- Carries the drive for a robot's wrist bend from a gear in the elbow to a bevel gear near the wrist.
- Datum: the gear's rear face; all positions in mm ahead of it.
- 0 to 20.5: gear hub, 33 mm bore, 6 mm key.
- 24 to 31: ball bearing 35 x 47 x 7, which locates the tube both ways.
- 155 to 162 and 1,178 to 1,185: lip seals for a 35 mm shaft.
- 1,198 to 1,266: bevel gear hub with a 35 mm pilot bore, then a sliding spline of module 1, 32 teeth.
- A second shaft, 17 mm thick, turns inside. It needs a 17 x 25 x 3 lip seal at each end and room for two plastic guides.
- The bearing goes on from the rear; the tube's front end passes through the 35 mm seals.
- Torque 23 N m, 58 at peak; up to 1,800 rpm.
- Runs in grease; 300 a year.

Whirl and the inner shaft settle the section, not torque. A tube of 35 x 23 mm leaves room for guides round the 17 mm shaft. Even with that shaft's weight it first whirls at about 3,000 rpm, well above 1,800.

It is sawn from tempered 42CrMo4 tube that comes ground to h6, so bearing and seals run on the stock surface. The length is 1,266 mm.

At the rear the seat drops to 33 mm, which gives the gear a shoulder. The keyseat leaves 1.5 mm of wall, the weakest place: 58 N m there make about 32 MPa of shear. Two grooves take snap rings on either side of the bearing.

The front spline measures 34 mm over its tips, so it passes through the 35 mm seals under a thin fitting sleeve that covers spline and neck. Bare, their edges would cut the lips, which are narrower than the shaft until it stretches them. A 12 mm neck behind it lets the hob run out. Both mouths are ground to 25 mm, 4 deep, for the inner seals; the rest of the bore stays raw.

The model, in CadQuery:

```python
"""J5 drive tube."""

import math
import cadquery as cq

FORE_LENGTH = 1590
LEAD_IN = 0.8  # chamfer at the mouth of a milled seat
KEYS = {6: (6, 3.5, 2.8)}  # DIN 6885 by width: height, depth in shaft, depth in hub
BEARINGS = {"6807": (35, 47, 7)}
SEALS = {17: (25, 3)}  # by shaft: outside, width
GEARBOX_BACK = 197
GEAR_PITCH = 16  # from one wheel to the next
WHEEL_X = {axis: GEARBOX_BACK + 1 + k * GEAR_PITCH for k, axis in enumerate(("J6", "J5", "J4"))}
DRIVE_TUBE_END = -110
TUBE_BEARING = WHEEL_X["J4"] + 8  # rear face of the bearing that locates the tube
SHAFT_LEAD = 1.4  # length of the lead-ins to the gear's seat and to the front pilot
SPLINE_PLAY = 0.04
SEAL_SEAT = 4
CIRCLIPS = {35: (34, 1.5, 38.6)}  # groove, thickness, free edge
DRIVE_TUBE_CLIPS = tuple(x - WHEEL_X["J5"] for x in (TUBE_BEARING, TUBE_BEARING + BEARINGS["6807"][2]))  # the faces that two snap rings hold between them

D, BORE = 35, 23
LENGTH = FORE_LENGTH + DRIVE_TUBE_END - WHEEL_X["J5"]
SEAT_D, SEAT = 33, 14 + 6.5
KEY_WIDTH, KEY_LENGTH, KEY_MIDDLE = 6, 14, 12.5
MODULE, TEETH, SPLINE_LENGTH, NECK = 1, 32, 32, 12  # the hob runs out in the neck


def involute(radius, base):
    angle = math.acos(min(base / radius, 1))
    return math.tan(angle) - angle


def gap_angle(radius, module, teeth, backlash):
    """Half the angle of a 20 degree tooth gap at that radius, in radians."""
    pitch = module * teeth / 2
    base = pitch * math.cos(math.radians(20))
    return (math.pi * module / 2 + backlash) / (2 * pitch) + involute(radius, base) - involute(pitch, base)


def over(point):
    """A point as seen from the other side of its plane."""
    return point[0], -point[1]


def spline_gap():
    """One tooth gap of the spline, along +X."""
    pitch = MODULE * TEETH / 2
    root, tip = pitch - 1.25 * MODULE, pitch + 1.1 * MODULE
    low = max(pitch * math.cos(math.radians(20)), root + 0.48 * MODULE)

    def point(r, a):
        return r * math.cos(a), r * math.sin(a)

    def half(r):
        return gap_angle(r, MODULE, TEETH, SPLINE_PLAY)

    flank = [point(r, half(r)) for r in (low, pitch, tip)]
    foot = point(root, half(low) - 0.42 * MODULE / root)
    return (
        cq.Workplane("XY", origin=(0, 0, LENGTH - SPLINE_LENGTH))
        .moveTo(*flank[2])
        .threePointArc(flank[1], flank[0])
        .radiusArc(foot, -0.55 * MODULE)
        .lineTo(*over(foot))
        .radiusArc(over(flank[0]), -0.55 * MODULE)
        .threePointArc(over(flank[1]), over(flank[2]))
        .close()
        .extrude(SPLINE_LENGTH)
        .val()
    )


def make_j5_drive_tube():
    # outlines as (diameter, height)
    rear = [
        (SEAT_D - 0.7, 0),
        (SEAT_D, SHAFT_LEAD),
        (SEAT_D, SEAT),
        (D - 0.4, SEAT),
        (D, SEAT + LEAD_IN),
    ]

    groove, thickness, _ = CIRCLIPS[D]
    first, second = DRIVE_TUBE_CLIPS
    grooves = []
    for low, high in ((first - thickness - 0.1, first), (second, second + thickness + 0.1)):
        grooves += [(D, low), (groove, low), (groove, high), (D, high)]

    root, tip = (MODULE * (TEETH + more) for more in (-3, 2))
    neck_d = MODULE * (TEETH - 2.5) - 0.1
    spline_start = LENGTH - SPLINE_LENGTH
    pilot = spline_start - NECK
    front = [
        (D, pilot - SHAFT_LEAD),
        (tip, pilot),
        (neck_d, pilot),
        (neck_d, spline_start),
        (tip, spline_start),
        (tip, LENGTH - (tip - root) / 2),
        (root, LENGTH),
    ]

    seal_d = SEALS[17][0]
    inside = [(seal_d + 0.7, 0), (seal_d, LEAD_IN), (seal_d, SEAL_SEAT), (BORE, SEAL_SEAT)]  # 25 H8, ground true to the outside
    far_inside = [(d, LENGTH - z) for d, z in inside]

    outline = [*rear, *grooves, *front, *far_inside, *inside[::-1]]
    tube = (
        cq.Workplane("XZ")
        .polyline([(d / 2, z) for d, z in outline])
        .close()
        .revolve(360, (0, 0), (0, 1))
    )

    gap = spline_gap()
    gaps = (
        cq.Workplane("XY")
        .polarArray(0, 180 / TEETH, 360, TEETH)
        .eachpoint(lambda loc: gap.moved(loc))
    )

    height, depth, _ = KEYS[KEY_WIDTH]
    keyseat = (
        cq.Workplane("YZ", origin=(SEAT_D / 2 - depth, 0, KEY_MIDDLE))
        .slot2D(KEY_LENGTH, KEY_WIDTH, 90)
        .extrude(height)
    )
    return tube.cut(gaps).cut(keyseat)


result = make_j5_drive_tube()
```
